- Purpose: the outer ring of a motor's rotor. It carries the magnets and closes their flux behind them.
- Datum: the shoulder of the rotor disc on which the ring stands, z = 0, positive forward.
- Rotor disc: aluminium rim, 64.68 mm outside, 3.3 mm high.
- Magnets: 28, each 5.6 mm wide, 2 mm thick and 7 mm long, outer faces at 32.28 mm radius, z = 2.5 to 9.5.
- Housing round it: 35.9 mm radius, but 34.5 mm at the lead duct. Bosses stand in front from z = 10.
- Motion and load: 900 rpm, 1.9 N m at peak.
- Dry air inside the case, warm in use.
- 3,000 a year.

Flux sets the material: it must be magnetic, and low-carbon S235 is cheap and turns well from tube. Zinc, 5 µm thick, keeps rust off.

The bore is 64.6 mm. That leaves 0.02 mm for glue behind each magnet and grips the disc's rim with 0.08 mm of interference. Warmth tightens the grip, since the aluminium inside grows more than the steel. A 0.3 mm lead-in at the rear starts the press.

Each magnet sends half of its flux either way round the ring. That is 2.8 x 7 mm of magnet face into at most 1.5 x 9.5 mm of steel, so the density is about 1.4 times that at the magnet. More steel would ease this, but 1.5 mm of wall already brings the outside to 67.6 mm, 0.7 mm from the lead duct.

The length of 9.5 mm covers the magnets to their front ends and stops 0.5 mm before the bosses.

CAD program (build123d, mm):

```python
"""Rotor yoke."""

from math import dist
from build123d import *

LEAD_IN, EDGE = 0.3, 0.2
STATOR_D = 60
AIR_GAP = 0.3
MAGNET_T = 2
MAGNET_L = 7
YOKE_T = 1.5
YOKE_BORE = STATOR_D + 2 * (AIR_GAP + MAGNET_T)
YOKE_D = YOKE_BORE + 2 * YOKE_T
MAGNET_REAR = -15.5
YOKE_FRONT = MAGNET_REAR + MAGNET_L
WEB_FRONT = -18


def chamfered(corners):
    """(radius, z) points from corners (diameter, z) or (diameter, z, chamfer)."""
    plain, points = [(c[0] / 2, c[1]) for c in corners], []
    for k, corner in enumerate(corners):
        here = plain[k]
        if len(corner) == 2:
            points.append(here)
            continue
        for other in (plain[k - 1], plain[(k + 1) % len(plain)]):
            share = corner[2] / dist(here, other)
            points.append(tuple(a + (b - a) * share for a, b in zip(here, other)))
    return points


def half_section(*corners):
    with BuildSketch(Plane.XZ) as sketch:
        Polygon(*chamfered(corners), align=None)
    return sketch.sketch


YOKE_L = YOKE_FRONT - WEB_FRONT
YOKE_SECTION = [(YOKE_BORE, YOKE_L, EDGE), (YOKE_D, YOKE_L, EDGE), (YOKE_D, 0), (YOKE_BORE, 0, LEAD_IN)]

with BuildPart() as yoke:
    revolve(half_section(*YOKE_SECTION), Axis.Z)

result = yoke.part
```
